- Covers the window in front of three rows of red digits and makes them readable in a bright workshop.
- Datum: the window's centre, on the back of a 2 mm aluminium panel.
- The window is 102 wide and 80 high, with corners of 3.
- The display board stands 12 behind the panel on hexagon standoffs, 5.5 across flats, at (−53, ±44) and (59, ±44).
- An earthing stud with an 8 mm washer sits at (0, 51).
- It must keep dust out and stay put when a finger presses on it. No screws may show in front.
- 10 a year.

Red acrylic lets the digits' own light through and swallows most of the room's, so they stand out from the board behind them. I fix it behind the panel with glue: a finger then pushes against the bond, which runs all round and also seals out dust. A lap of 3 on every side gives the glue its land, so the sheet is 108 × 86. At 2 thick it leaves 10 to the board.

Left square, two corners would run into the standoffs at −53. I cut all four by 7, which leaves nearly 2 of clearance there and lets the piece go in either way round. The price is a lap of only 0.5 at the window's corners, so the glue must be laid with care there. The upper edge at 43 stays below the earthing washer. Laser cutting leaves clean edges on acrylic, and ten a year need no tool.

CAD program (OpenSCAD, mm):

```openscad
// Display filter, centred on the window. The face at z = 2 is glued to the panel's back; z = 0 looks toward the display board.

$fn = 96;

PANEL_T = 2;
WINDOW = [102, 86];  // the window's width and the filter's height, laps included; the window is 80 high
FILTER_LAP = 3;
CORNER = 7;

module chamfered_rectangle(size, c) {
    hull() {
        square([size.x - 2 * c, size.y], center = true);
        square([size.x, size.y - 2 * c], center = true);
    }
}

linear_extrude(PANEL_T)
    chamfered_rectangle([WINDOW.x + 2 * FILTER_LAP, WINDOW.y], CORNER);
```
